Please design the white cover over the right hand of a piano-playing robot. 12 a year.

Datum: the upright wrist axis and the top of the hand's plate. The hand's middle is 42 mm inboard of the axis.
- Plate: 6.35 mm thick, from 15 mm behind the axis to 77 mm ahead, and 109.2 mm each side of the middle. It has 3.2 mm holes 27 and 57 mm ahead, 105.8 mm each side of the middle, for screws from below.
- Mechanism: up to 40 mm high and, beside those holes, up to 102.1 mm each side of the middle.
- Sixteen fingers leave at the front, up to 17 mm high, over 188 mm of width.
- Their pin lies 71 mm ahead, 10 mm up. Its end screws, 105 mm each side of the middle, must stay in reach.
- Forearm: 61 mm wide and up to 38 mm high, it enters from behind and swings 40° each way about the wrist. The link that steers the hand is sprung, so that a finger caught between cover and forearm gets 65 N at most.

The cover bears only knocks and must come off for service.

At 12 a year a mould is out of the question. Filament-printed ABS gives the 224 mm width in one piece, takes knocks, and can be filled and painted.

The box is open below and drops over the mechanism. It is 102 mm long with 2.5 mm walls, and its sides clear the plate by 0.3 mm. The roof's inside is 41.5 mm above the plate, 1.5 mm over the tallest parts.

The rear opening follows from the swing. At the back face, 18 mm behind the axis, the forearm's side reaches 18 tan 40° + 30.5/cos 40° = 55 mm, so the opening runs 56 mm each side. The gap beside the forearm thus shuts from 25.5 mm to 1 mm and can nip a finger; the sprung link keeps that to 65 N, under the 140 N that ISO/TS 15066 allows a finger. It limits the pressure too, and on the opening's 2.5 mm edge that is still to be measured. The front wall starts 18 mm up, clear of the fingers. A 14 mm high notch in each end wall leaves the pin's screw in reach.

Four posts inside the end walls stand on the plate and have 2.4 mm pilot holes for 2.9 mm tapping screws. No screw shows from above.

The model, in CadQuery:

```python
"""Hand box right. The origin is on the wrist axis, 4 above the top of the hand's plate; x points ahead, y inboard and z up."""

import math
import cadquery as cq

SIDES = (-1, 1)  # right, left
WALL = 2.5
HAND_MID, BOX_HALF = 42, 112
BOX = [(-18, -15, 3), (76, -15, 3), (84, -6, 3), (84, 30, 4), (72, 40, 6), (-18, 40, 4)]
FINGER_PIN = (71, 6)
PALM_TOP = -4
BOX_SCREWS = [(x, HAND_MID + s * 105.8) for x in (27, 57) for s in SIDES]


def across(points, half):
    """An outline in x, z, reaching half to each side of the hand's middle."""
    return cq.Workplane("XZ", origin=(0, HAND_MID, 0)).polyline(points).close().extrude(half, both=True)


def make_hand_box_right():
    box = across([(x, z) for x, z, r in BOX], BOX_HALF)
    for x, z, r in BOX:
        box = box.edges(cq.selectors.NearestToPointSelector((x, HAND_MID, z))).fillet(r)
    box = box.faces("|Y").edges().fillet(2.9)

    inside = BOX_HALF - WALL
    box = box.cut(across([(-15.5, -20), (81.5, -20), (81.5, 29), (71.2, 37.5), (-15.5, 37.5)], inside))
    top = FINGER_PIN[1] + 8
    box = box.cut(across([(70, -20), (90, -20), (90, top), (70, top)], inside))

    # finger slot, open to the front
    x0, x1 = FINGER_PIN[0] - 8, 110
    slot = (
        cq.Workplane("XZ", origin=(0, HAND_MID, 0))
        .center((x0 + x1) / 2, FINGER_PIN[1])
        .slot2D(x1 - x0, 14)
        .extrude(150, both=True)
    )
    box = box.cut(slot)

    # wrist opening in the back wall
    opening = (
        cq.Workplane("YZ", origin=(-20, 0, 0))
        .center(0, (35.5 - 40) / 2)
        .rect(112, 75.5)
        .extrude(5)
        .edges("|X")
        .fillet(12)
    )
    box = box.cut(opening)

    # screw posts
    for x, y in BOX_SCREWS:
        out = math.copysign(1, y - HAND_MID)
        post = (
            cq.Workplane("XY", origin=(x, y, PALM_TOP))
            .center(0, out * (4.5 - 3.4) / 2)
            .rect(7, 3.4 + 4.5)
            .extrude(38 - PALM_TOP)
        )
        pilot = cq.Workplane("XY", origin=(x, y, PALM_TOP)).circle(2.4 / 2).extrude(10)
        box = box.union(post).cut(pilot)
    return box


result = make_hand_box_right()
```
